A swan-shaped reception robot carries a small folded wing on each flank. This is the one on its right. It is ornament only, but it is at hand height and will be touched and pulled.

Datums are the floor, the drive axle and the robot's middle plane.
- It sits on a curved white flank of 4 mm PVC, whose surface is supplied as data, and must follow it without a visible gap.
- The flank has two 4.5 mm holes, square to its surface: 44 mm ahead of the axle at 882 mm height, and 86 mm ahead at 761 mm.
- Nothing may show from outside; the inside of the flank can be reached.
- No part of it may stand more than 325 mm from the middle plane.
- It should read as feathers that sweep out, up and back, in the same white paint as the skin.
- Ten a year.

Three overlapping feathers with a fitted back would need a costly mould for ten pieces a year. Printed in ABS, then filled and painted, the shape is free and the layers disappear.

Each feather is a flattened ellipsoid 29 mm thick. From top to bottom they are 66, 60 and 56 mm wide, and each is tilted out, up and back. The inner part of all three is cut away along the flank's surface with 0.1 mm to spare, so the wing lies against the skin all round. The farthest feather reaches about 280 mm from the middle plane, well inside the limit.

Two 3.9 × 13 mm tapping screws come from inside through the flank's holes. They bite about 9 mm into 3.2 mm pilot holes that are 11.5 mm deep. Two screws 128 mm apart also keep the wing from turning when somebody pulls a feather.

The model, in CadQuery:

```python
"""Right wing."""

import math
import cadquery as cq

BOND = 0.1  # gap between the skin and the wing's back
SKIN_ROWS = (
    (-289, -240, 292, -240, 263, 274, 48, 116, 30, 22),
    (-287, -110, 285, -110, 263, 268, 48, 136, 30, 22),
    (-285, 20, 278, 20, 263, 262, 48, 156, 30, 22),
    (-285, 150, 268, 150, 263, 256, 48, 176, 30, 20),
    (-282, 280, 240, 280, 263, 246, 50, 186, 28, 18),
    (-270, 390, 198, 390, 264, 231, 52, 182, 25, 14),
    (-251, 500, 146, 500, 264, 209, 53, 174, 23, 12),
    (-224, 620, 84, 620, 265, 187, 54, 160, 24, 10),
    (-191, 740, 53, 740, 267, 169, 55, 156, 28, 8),
    (-148, 850, 58, 850, 268, 158, 56, 164, 32, 8),
    (-112, 935, 73, 935, 270, 154, 56, 174, 34, 8),
    (-83, 995, 87, 995, 262, 136, 56, 184, 33, 6),
    (-56, 1045, 99, 1045, 176, 86, 62, 195, 20, 3),
    (-23, 1095, 113, 1095, 90, 52, 70, 200, 8, 1),
    (19, 1155, 138, 1155, 59, 51, 70, 200, 2, 1),
    (57, 1215, 170, 1220, 57, 56, 70, 200, 1, 1),
    (86, 1266, 216, 1298, 62, 62, 70, 200, 1, 1),
    (94, 1304, 243, 1385, 68, 66, 70, 200, 0, 0),
    (93, 1324, 222, 1468, 83, 77, 70, 120, 0, 0),
    (85, 1331, 156, 1506, 96, 90, 70, 88, 0, 0),
    (68, 1327, 63, 1492, 103, 101, 70, 66, 0, 0),
    (42, 1314, 15, 1452, 107, 107, 70, 38, 0, 0),
    (12, 1286, -15, 1404, 107, 107, 70, 30, 0, 0),
    (-26, 1248, -55, 1340, 107, 107, 60, 30, 0, 0),
    (-63, 1196, -105, 1260, 107, 107, 50, 26, 0, 0),
    (-92, 1167, -135, 1212, 101, 101, 48, 28, 0, 0),
    (-110, 1147, -156, 1174, 71, 71, 48, 48, 0, 0),
)
BILL_TIP = (-136, 1155)
SECTION_SPANS = 12  # from the middle of the breast to the middle of the back
WING_SCREWS = ((-44, 882), (-86, 761))  # y, z
FEATHERS = (((266, 4, 930), (233, -47, 887), 66), ((274, -21, 864), (237, -66, 827), 60), ((264, -47, 803), (235, -89, 761), 56))  # tip, middle, width
FEATHER_T, FEATHER_ROLL = 29, 36


def half_section(yf, zf, yb, zb, wf, wb, rf, rb, cf, cb):
    """Control points of half a section: crowned breast, corner, flank, corner, crowned back."""
    depth = math.hypot(yb - yf, zb - zf)
    flank = depth - cf - cb
    front = min(rf, 0.46 * flank)
    ends = []
    for w, other, r, b, crown in ((wf, wb, rf, front, cf), (wb, wf, rb, min(rb, 0.92 * flank - front), cb)):
        a = min(r, 0.9 * w)
        ends.append([(x, crown * (x / w) ** 2 / depth) for x in (0, (w - a) / 2, w - a, w - 0.57 * a)]
                    + [(w + (other - w) * d / flank, (crown + d) / depth) for d in (0.57 * b, b)])
    ahead, behind = ends[0], [(x, 1 - f) for x, f in ends[1][::-1]]
    middle = [(p + q) / 2 for p, q in zip(ahead[-1], behind[0])]
    return [(x, yf + (yb - yf) * f, zf + (zb - zf) * f) for x, f in (*ahead, middle, *behind)]


def skin_net():
    net = [half_section(*row) for row in SKIN_ROWS]
    tip = [(0.55 * x, *BILL_TIP) for x, _, _ in net[-1]]
    net += [tip, [tuple(2 * t - p for t, p in zip(*pair)) for pair in zip(tip, net[-1])]]
    return [[(-row[1][0], *row[1][1:]), *row, (-row[-2][0], *row[-2][1:])] for row in net]


SKIN_NET = skin_net()


def weights(at, count):
    """First control point, weights and their slopes of a uniform cubic B-spline."""
    first = min(int(at), count - 4)
    t = at - first
    return (first, ((1 - t) ** 3 / 6, t ** 3 / 2 - t * t + 2 / 3, (t + t * t - t ** 3) / 2 + 1 / 6, t ** 3 / 6),
            (-(1 - t) ** 2 / 2, 1.5 * t * t - 2 * t, t + 0.5 - 1.5 * t * t, t * t / 2))


def skin_point(along, around, depth):
    net = SKIN_NET
    (i, ws, ds), (j, wt, dt) = weights(along, len(net)), weights(around, len(net[0]))
    point, up, across = (cq.Vector(*[sum(a * b * net[i + m][j + n][c] for m, a in enumerate(u) for n, b in enumerate(v)) for c in range(3)])
                         for u, v in ((ws, wt), (ds, wt), (ws, dt)))
    return point - across.cross(up).normalized() * depth


def skin_curve(along, depth, flat=False):
    """The left half of a section, at that depth under the skin."""
    steps = [k / 2 for k in range(2 * SECTION_SPANS + 1)]
    points = [skin_point(along, t, depth) for t in steps]
    if flat:
        normal = (points[-1] - points[0]).cross(cq.Vector(1, 0, 0)).normalized()
        points = [p - normal * normal.dot(p - points[0]) for p in points]
    ends = [cq.Vector(way * 100 * skin_point(along, t, depth).x, 0, 0) for way, t in ((1, 0.01), (-1, SECTION_SPANS - 0.01))]
    return cq.Edge.makeSpline(points, tangents=ends, parameters=steps, scale=False)


def hull(depth=0):
    """The whole swan as one solid, at that depth under the skin."""
    last = len(SKIN_ROWS) - 1
    stations = [k / 3 for k in range(3 * last)] + [last - 0.22, last - 0.1]
    curves = [skin_curve(s, depth, s in (stations[0], stations[-1])) for s in stations]
    return cq.Solid.makeLoft([cq.Wire.assembleEdges([curve, curve.mirror("YZ")]) for curve in curves])


def on_flank(skin, y, z):
    """The tangent plane where a level line from the left meets the skin: z outward, x level."""
    line = cq.Edge.makeLine(cq.Vector(400, y, z), cq.Vector(0, y, z))
    point = max((v.Center() for v in line.intersect(skin).Vertices()), key=lambda p: p.x)
    flank = max(skin.Faces(), key=lambda f: f.Center().x)
    normal = flank.normalAt(point)
    return cq.Plane(origin=point, xDir=cq.Vector(0, 0, 1).cross(normal), normal=normal)


def make_left_wing():
    """Three flat feathers that sweep out, up and back from the flank."""
    wing = cq.Workplane("XY")
    for tip, middle, width in FEATHERS:
        quill = cq.Vector(*tip) - cq.Vector(*middle)
        frame = cq.Plane(origin=middle, xDir=quill.cross(cq.Vector(1, 0, 0)).cross(quill), normal=quill)
        stretch = cq.Matrix([[width / 2, 0, 0, 0], [0, FEATHER_T / 2, 0, 0], [0, 0, quill.Length, 0]])
        roll = cq.Location(cq.Vector(0, 0, 0), cq.Vector(0, 0, 1), FEATHER_ROLL + 180)
        feather = cq.Solid.makeSphere(1, angleDegrees1=-90, angleDegrees2=90).transformGeometry(stretch)
        wing = wing.union(cq.Workplane(obj=feather.moved(cq.Location(frame) * roll)))
    wing = wing.cut(cq.Workplane(obj=hull(-BOND)))
    skin = hull()
    for y, z in WING_SCREWS:
        wing = wing.cut(cq.Workplane(on_flank(skin, y, z)).cylinder(23, 1.6))
    return wing


result = make_left_wing().mirror("YZ")
```
